A robot's removable rear shell is held near its top by two M4 screws, and something must connect these to the deck inside; 100 a year. Take x sideways, y back and z up from the floor. The deck's top is at z 808, with M4 threads at x ±55, y 168, reached from above. A cable grommet 40 mm across is centred at x 0, y 154. The shell is 1.9 mm thick and its outer skin follows |x/a|^3.1 + |y/b|^3.1 = 1, with a and b 193.2 and 210.1 mm at z 808, and 185.1 and 201.4 at z 834. The screws enter at x ±78, z 826, square to the skin, which here faces about 20° upward. The shell runs on up to z 920, leaning in over the deck's threads, and comes off at each service.

The screws enter at a compound angle and the bracket must fit the shell's curve, so I print it in PA12 powder as one piece. One piece also fixes the distance between the two screws.

A 5 mm base, 172 mm wide, joins two feet and two bosses. The base starts at y 176, just behind the grommet, and only the feet reach forward beside it, to the deck's threads. Their 4.5 mm holes leave 0.25 mm of play each way for lining up the shell. Once on, the shell covers these screws, so they are only nipped at first; the shell is tried on with its own two screws, and the deck's are tightened when it is off again.

The bosses are 16 mm wide and rise about 8 mm above the screws. Their faces are cut to the shell's inner skin, so tightening a screw does not dent the sheet. Repeated service would wear threads in nylon, so each boss takes a 6 mm long M4 metal insert, set with heat. It sits 0.2 mm below the face, and the shell bears on the nylon around it.

The part in CadQuery (millimetres):

```python
"""Rear head."""

import math
import cadquery as cq

Z = cq.Vector(0, 0, 1)
SIDES = (1, -1)


def pair(x, y):
    return [(x, y), (-x, y)]


DECK_T = 3.04
SHEET_T = 1.9
CLEAR = {3: 3.4, 4: 4.5, 5: 5.5, 6: 6.6, 8: 9}
INSERT_L = {3: 4, 4: 6}
EGG = [(30, 196, 237), (250, 223, 249), (480, 233, 253), (720, 214, 232), (920, 150, 164)]  # the back repeats the front
FULLNESS = 3.1
SHELL_T = SHEET_T
TOP_Z = 805
TOP_TOP = TOP_Z + DECK_T
BACK_HEADS = pair(55, 168)
BACK_FIX_X = 78
BACK_FIX_Z = 826
BRACKET_T = 5


def block(xs, ys, zs):
    size = (xs[1] - xs[0], ys[1] - ys[0], zs[1] - zs[0])
    return cq.Workplane("XY", origin=(xs[0], ys[0], zs[0])).box(*size, centered=False)


def span(size, middle=0):
    return middle - size / 2, middle + size / 2


TURNS = [math.radians(90 + 7.5 * k) for k in range(48)]


def girth(z):
    """Half width and half depth at a height, on the smooth curve through the rows."""
    return [sum(row[i] * math.prod((z - other[0]) / (row[0] - other[0]) for other in EGG if other is not row) for row in EGG) for i in (1, 2)]


def oval(a, b, turn, n):
    c, s = math.cos(turn), math.sin(turn)
    return cq.Vector(a * c, b * s, 0) * (1 / (abs(c) ** n + abs(s) ** n) ** (1 / n))


def skin_normal(z, turn):
    point = lambda z, t: oval(*girth(z), t, FULLNESS) + Z * z
    return (point(z, turn + 0.001) - point(z, turn - 0.001)).cross(point(z + 1, turn) - point(z - 1, turn)).normalized()


def skin_point(z, turn, inset=0):
    """The point at that height which lies inset under the skin, measured square to it."""
    normal = skin_normal(z, turn)
    out = cq.Vector(normal.x, normal.y, 0)
    return oval(*girth(z), turn, FULLNESS) + Z * z - out * (inset / out.Length**2)


def skin_place(x, z, depth=0):
    """The plane at that depth under the back at x and z, with its normal pointing out."""
    low, high = 0, math.pi
    for _ in range(30):
        turn = (low + high) / 2
        low, high = (turn, high) if skin_point(z, turn).x > x else (low, turn)
    normal = skin_normal(z, turn)
    return cq.Plane(skin_point(z, turn) - normal * depth, Z.cross(normal), normal)


def loop(points):
    edge = cq.Edge.makeSpline(points, periodic=True, parameters=list(range(len(points) + 1)))
    return cq.Wire.assembleEdges([edge])


def egg(inset=0):
    return cq.Workplane(obj=cq.Solid.makeLoft([loop([skin_point(z, t, inset) for t in TURNS]) for z in range(10, 941, 93)]))


inserts = [skin_place(side * BACK_FIX_X, BACK_FIX_Z, SHELL_T + 0.2) for side in SIDES]

z = TOP_TOP
points = BACK_HEADS

result = block(span(2 * BACK_FIX_X + 16), (points[0][1] + 8, 300), (z, z + BRACKET_T))
for x, y in points:
    result = result.union(block(span(16, x), (y - 8, 300), (z, z + BRACKET_T)))
for place in inserts:
    result = result.union(block(span(16, place.origin.x), (place.origin.y - 14, 300), (z, place.origin.z + 8)))

# Trims the bracket to the inside of the cover
result = result.intersect(egg(SHELL_T))

result = result.cut(
    cq.Workplane("XY", origin=(0, 0, z - 1)).pushPoints(points).circle(CLEAR[4] / 2).extrude(BRACKET_T + 2)
)
for place in inserts:
    seat = cq.Workplane(place).workplane(offset=-INSERT_L[4] - 1.5).circle((4 + 1) / 2).extrude(INSERT_L[4] + 2.5)
    result = result.cut(seat)
```
